Behind the soft foam pad of a gripper finger, 40 mm wide and 152 mm high, runs a steel angle whose flat leg backs only a strip from 23 to 37 mm across the pad, measured from its rear edge. This layer goes between the two, so that the foam is supported over its full face and does not feel the metal. A nut with its screw end stands 4.9 mm out of the leg, 29.3 mm from the pad's rear edge and 119.6 mm above its bottom, and measures 9.1 mm over its corners; the pad presses on foam cubes with up to 14 N, and two are wanted a year.

The layer has to be stiffer than the foam, yet soft enough not to cut it at the angle's edges. Scouring felt does both, and it is cut from flat sheet by digital die cutting, with a plotter's knife and no die to pay for.

The screw end settles the thickness. It stands 4.9 mm out, so 5 mm of felt swallows it and the foam lies on a level face. A round hole of 11 mm at the nut's place leaves about 1 mm round its corners, enough for a piece placed by hand, and 5 mm of felt remains between the hole and the front edge.

The outline follows the foam, 40 x 152 mm with 4 mm corners, so the felt carries the pad out past both sides of the narrow steel leg. The sheet has no front or back. Turned over, the same piece fits the opposite finger.

The part in build123d (millimetres):

```python
"""Finger scourer."""

import math
from functools import cache
from build123d import *

PITCH = 16
RING = 8  # radius of the circle of small holes
DIAGONAL = RING * math.cos(math.radians(45))
SHEET = 2
L_REACH = 18  # outer face of an L bracket to the rosette of its other leg
SERVO_BRACKET_Z = 326
SERVO_EAR_T = 2.5
HORN_FACE = 18
SERVO_Z = SERVO_BRACKET_Z + SHEET + SERVO_EAR_T
HORN_Z = SERVO_Z - HORN_FACE
KNUCKLE_Z = HORN_Z - L_REACH
LINK_T = 2 * DIAGONAL  # first rosette of the link, measured along the finger
SPINE_T = LINK_T + 2 * PITCH + RING  # row of holes in the finger angle
SPINE_PITCH = 12.7
GUSSET_SCREW_Z = KNUCKLE_Z - 7 * SPINE_PITCH
PAD_T, PAD_W, PAD_Z, PAD_H, PAD_CORNER = 22, 40, 86, 152, 4
SCOURER = 5


def pad_layer(thick, holes=()):
    with BuildPart() as layer:
        with BuildSketch():
            RectangleRounded(PAD_W, PAD_H, PAD_CORNER, align=(Align.MIN, Align.MIN))
            for place in holes:
                with Locations(place):
                    Circle(5.5, mode=Mode.SUBTRACT)
        extrude(amount=thick)
    return layer.part


@cache
def make_pad_scourer():
    return pad_layer(SCOURER, [(SPINE_T - PAD_T, GUSSET_SCREW_Z - PAD_Z)])  # room for the gusset's nut


result = make_pad_scourer()
```
